Design the adapter that carries a 100 W servo motor on the back of a robot's elbow casing and closes the gear's grease room. Datum: casing's rear face z 0, z into the casing; mm.

- **Casing:** Ø66 H7 pilot, 5.5 deep; four M4 on Ø75 at 0°, 90° and so on. A 66 × 1 O-ring lies in its own recess there.
- **Gear ring:** Ø60, rear face z 3; its M3 screw heads stand back to z 0 on Ø54.
- **Motor:** face at z −12, 60 square, 0.72 kg; Ø50 pilot 2.5 long; two through holes for M4 screws on Ø70, at −45° and 135°. Shaft Ø10 where it passes the adapter.
- **Shaft seal:** 10 × 22 × 6.
- **Cover:** leaves Ø100 free, but two cable holes in the casing's rear face reach in to Ø83 and must stay open.

The grease room is filled from the casing and must vent here, at the side. Motor torque is about 1 N m at most. 1,000 robots a year, one each.

The load is tiny; the job is to line up the motor with the gear and to keep grease in. I turn it from 6061-T6 bar and leave it bare.

The disc is Ø83 and 12 mm thick. Its four mounting screws stand outside the motor's 60 mm square, so the motor can be fitted to the flange first. The flange's threads for the motor's screws are blind, which gives grease no way out.

The spigot is 0.04 mm under the pilot and ends 0.5 mm short of its floor, so the disc seats on the casing and presses the O-ring. Inside, a Ø61 recess clears the gear ring and leaves 1 mm behind its screw heads.

The seal sits in a Ø22 bore against a 2 mm lip. A 4 mm well and a 3 mm cross hole lead to an M5 vent in the rim, closed by a screw after greasing.

CAD program (FreeCAD, mm):

```python
"""Roll motor flange. The casing's rear face, z 0 in the brief, lies at z 47 here."""

import math
import FreeCAD as App
import Part
from FreeCAD import Vector


def polar(r, angle):
    return r * math.cos(math.radians(angle)), r * math.sin(math.radians(angle))


def ring(d, count, start=0):
    return [polar(d / 2, start + 360 * k / count) for k in range(count)]


DRILL_POINT = 140
PLAY = 0.04
PITCH = {4: 0.7, 5: 0.8}
TAP_DRILL = {4: 3.3, 5: 4.2}
CLEAR = {4: 4.5}
WRIST_MOTOR_SPIGOT = 50
WRIST_MOTOR_CIRCLE = 70
TUBE_BACK = 47
ROLL_PILOT = 66
ROLL_PILOT_DEPTH = 5.5
ROLL_FLANGE_SCREWS = ring(75, 4)
ROLL_MOTOR_X = 35
MOTOR_SEAL = (10, 22, 6)
ROLL_OUTLET = (14, 37, 41)
ROLL_MOTOR_SCREWS = ring(WRIST_MOTOR_CIRCLE, 2, -45)
VENT_SCREW = 5
MOTOR_SEAL_X, MOTOR_FLANGE_END = ROLL_MOTOR_X + 3, TUBE_BACK + ROLL_PILOT_DEPTH - 0.5
# levels and the diameters between them
MOTOR_FLANGE_OUTSIDE = (ROLL_MOTOR_X, 83, TUBE_BACK, ROLL_PILOT - PLAY, MOTOR_FLANGE_END)
MOTOR_FLANGE_INSIDE = (ROLL_MOTOR_X, WRIST_MOTOR_SPIGOT, MOTOR_SEAL_X, MOTOR_SEAL[1], MOTOR_SEAL_X + MOTOR_SEAL[2], 16,
                       TUBE_BACK - 1, 61, MOTOR_FLANGE_END)


def contour(steps, edge, inside=False):
    """The corners (radius, z) of stepped diameters, with every outer corner chamfered."""
    levels, radii, out = steps[::2], [d / 2 for d in steps[1::2]], -1 if inside else 1
    corners = []
    for k, r in enumerate(radii):
        for z, other, inward in ((levels[k], k - 1, 1), (levels[k + 1], k + 1, -1)):
            proud = other not in range(len(radii)) or out * (r - radii[other]) > edge
            corners += [(r - out * edge, z), (r, z + inward * edge)][::inward] if proud else [(r, z)]
    return corners


def turn(outside, inside, edge=0.5):
    corners = contour(outside, edge) + contour(inside, edge, True)[::-1]
    points = [Vector(r, 0, z) for r, z in corners]
    face = Part.Face(Part.makePolygon(points + points[:1]))
    return face.revolve(Vector(0, 0, 0), Vector(0, 0, 1), 360)


def drill(d, depth, place, along):
    """A drilled hole; the depth is that of the full diameter."""
    r = d / 2
    point = Part.makeCone(r, 0, r / math.tan(math.radians(DRILL_POINT / 2)), place + along * depth, along)
    return Part.makeCylinder(r, depth, place, along).fuse(point)


def tap(d, depth, place, along, drilled=0):
    """A thread at its full diameter, with the tap drill's hole under it."""
    core = drill(TAP_DRILL[d], drilled or depth + 3 * PITCH[d], place, along)
    return Part.makeCylinder(d / 2, depth, place, along).fuse(core)


UP, DOWN, INWARD = Vector(0, 0, 1), Vector(0, 0, -1), Vector(0, -1, 0)
outlet_x, outlet_y, outlet_z = ROLL_OUTLET
outlet = Vector(outlet_x, outlet_y, outlet_z)

cuts = []
# screw holes
cuts += [drill(CLEAR[4], 13, Vector(x, y, ROLL_MOTOR_X), UP) for x, y in ROLL_FLANGE_SCREWS]
# motor threads
cuts += [tap(4, 8.2, Vector(x, y, ROLL_MOTOR_X), UP, 9.4) for x, y in ROLL_MOTOR_SCREWS]
# outlet well
cuts.append(drill(4, 5.5, Vector(outlet_x, 14, TUBE_BACK - 1), DOWN))
# outlet face
cuts.append(Part.makeCylinder(4, 4, Vector(outlet_x, outlet_y + 4, outlet_z), INWARD))
# outlet
cuts.append(tap(VENT_SCREW, 8, outlet, INWARD))
# outlet way
cuts.append(drill(3, 23, outlet, INWARD))

piece = turn(MOTOR_FLANGE_OUTSIDE, MOTOR_FLANGE_INSIDE)
for cut in cuts:
    piece = piece.cut(cut)

result = piece.removeSplitter()
Part.show(result)
```
